Inside a feeder's turning drum, scoops lift small screws and let them fall from above. One of these pieces on each side of a vibrated track guides them to its slot. x is from the track's middle, y from the middle of the piece's place, z up from the bench.

- The track's outer face is at x 4.65, from z 175 to 195. Screws must slide on to its top without catching.
- Holes for M3 through-bolts are at y ±6.5, z 179; the bolts clamp both pieces and the track together.
- The drum's axis is at x 0, z 172, along y. The scoops' tips sweep a radius of 61.5 mm.
- The drum's back wall is at y 13.5, and a fixed shield is at y -14.5.
- M3 x 10 screws fall on it all day.
- 600 a year, and both sides should use the same piece.

To catch as much as possible, the piece should reach as far out as the scoops allow. It is a 1 mm stainless sheet bent once: a leg flat against the track, and a face that rises outward at 38 degrees to x 35. Its outer edge is then at z 219.7, or 59.2 mm from the drum's axis, which leaves 2.3 mm to the scoops' tips. Two of them gather over a width of 70 mm.

The slope, and the shaking it gets from the track, keep screws sliding. At the foot of the slope the bend has a 2 mm radius on the side where the screws run. It begins level with the track's top, so there is no step to catch a point.

The length is 25 mm, with 1 mm to the drum's wall and 2 mm to the shield. The two bolt holes are symmetrical about the middle, so the same piece turned half round serves the other side. Bare stainless steel has no coating to wear off.

The part in build123d (millimetres):

```python
"""Wing."""

import math
from typing import NamedTuple
from build123d import *

RIGHT = (1, 0, 0)
SIDES = (-1, 1)
CUT = Mode.SUBTRACT
ORIGIN = Location()
CAP = "ISO4762"
SUNK = "ISO10642"
CLEARANCE = {3: 3.4, 4: 4.5, 5: 5.5, 6: 6.6, 8: 9}
COUNTERBORE = {3: 6.5, 4: 8.5, 5: 10, 6: 11}
SUNK_HEAD = 2.24


class Screws(NamedTuple):
    """A pattern of like screws. A seat is the middle of the face under the head, with z toward the head."""

    kind: str
    d: float
    length: float
    seats: list

    def at(self, *frames):
        return self._replace(seats=[frame * seat for frame in frames for seat in self.seats])

    def inside(self, frame):
        return self.at(frame.inverse())


def facing(at, way):
    return Location(Plane(origin=at, z_dir=way))


def screws(kind, d, length, way, points):
    return Screws(kind, d, length, [facing(point, way) for point in points])


HOPPER_SHEET = 1
TRACK_Z = (175, 195)
TRACK_GAP = 3.3
TRACK_THICK = 3
TRACK_HALF = TRACK_GAP / 2 + TRACK_THICK
WING_LENGTH, WING_REACH, WING_SLOPE = 25, 35, 38  # two wings in the drum gather what the scoops drop on to the track
WING_SCREWS = screws(CAP, 3, 16, RIGHT, [(TRACK_HALF + HOPPER_SHEET, s * 6.5, TRACK_Z[0] + 4) for s in SIDES])
PLANES = {"X": Plane.YZ, "Y": Plane.XZ, "Z": Plane.XY}
ON_BASE = (Align.CENTER, Align.CENTER, Align.MIN)


def outline(corners):
    """A face through corners (u, v) or (u, v, radius)."""
    points, runs = [Vector(c[0], c[1]) for c in corners], []
    for k, (corner, here) in enumerate(zip(corners, points)):
        before, after = (points[k - 1] - here).normalized(), (points[(k + 1) % len(points)] - here).normalized()
        if len(corner) < 3:
            runs.append([here])
            continue
        half, radius = math.radians(before.get_angle(after)) / 2, corner[2]
        reach = radius / math.tan(half)
        runs.append([here + before * reach, here + (before + after).normalized() * (radius / math.sin(half) - radius), here + after * reach])
    edges = []
    for run, following in zip(runs, runs[1:] + runs[:1]):
        if len(run) == 3:
            edges.append(Edge.make_three_point_arc(*run))
        if (following[0] - run[-1]).length > 1e-5:
            edges.append(Edge.make_line(run[-1], following[0]))
    return Face(Wire(edges))


def folded(line, thick):
    """The section of a bent sheet whose one face follows the line, with the metal on its left; the inner radius is one thickness."""
    points = [complex(*p) for p in line]
    ways = [(b - a) / abs(b - a) for a, b in zip(points, points[1:])]
    near, far = [], []
    for k, point in enumerate(points):
        into, out = ways[max(k - 1, 0)], ways[min(k, len(ways) - 1)]
        across = point + 1j * thick * (into + out) / (1 + (out / into).real)
        turn = (out / into).imag
        radii = ((), ()) if abs(turn) < 1e-6 else ((2 * thick,), (thick,)) if turn > 0 else ((thick,), (2 * thick,))
        near.append((point.real, point.imag, *radii[0]))
        far.append((across.real, across.imag, *radii[1]))
    return near + far[::-1]


def prism(axis, corners, start, end, mode=Mode.ADD, at=ORIGIN):
    """Extrudes an outline along X (corners are y, z), Y (x, z) or Z (x, y)."""
    way = Vector(*(axis == name for name in "XYZ"))
    face = at * Pos(way * min(start, end)) * PLANES[axis].location * outline(corners)
    extrude(face, amount=abs(end - start), dir=(at * Pos(way)).position - at.position, mode=mode)


def rounds(places, d, start, end, mode=Mode.ADD):
    """Cylinders along the z of each place; a place is a Location or (x, y)."""
    with Locations(*[(p if isinstance(p, Location) else Pos(*p)) * Pos(0, 0, min(start, end)) for p in places]):
        Cylinder(d / 2, abs(end - start), align=ON_BASE, mode=mode)


def clearance(pattern, sunk=0.0):
    """Clearance holes, with countersinks if the heads ask for them, or with counterbores that reach sunk above the seats."""
    rounds(pattern.seats, CLEARANCE[pattern.d], -pattern.length, 0, CUT)
    if pattern.kind == SUNK:
        rim, bore = SUNK_HEAD * pattern.d / 2, CLEARANCE[pattern.d] / 2
        with Locations(*[seat * Pos(0, 0, bore - rim) for seat in pattern.seats]):
            Cone(bore, rim, rim - bore, align=ON_BASE, mode=CUT)
    if sunk:
        rounds(pattern.seats, COUNTERBORE[pattern.d], 0, sunk, CUT)


corner = TRACK_Z[1] + HOPPER_SHEET
edge = (WING_REACH, corner + (WING_REACH - TRACK_HALF) * math.tan(math.radians(WING_SLOPE)))
with BuildPart() as part:
    prism("Y", folded([edge, (TRACK_HALF, corner), (TRACK_HALF, TRACK_Z[0])], HOPPER_SHEET), -WING_LENGTH / 2, WING_LENGTH / 2)
    clearance(WING_SCREWS)

result = part.part
```
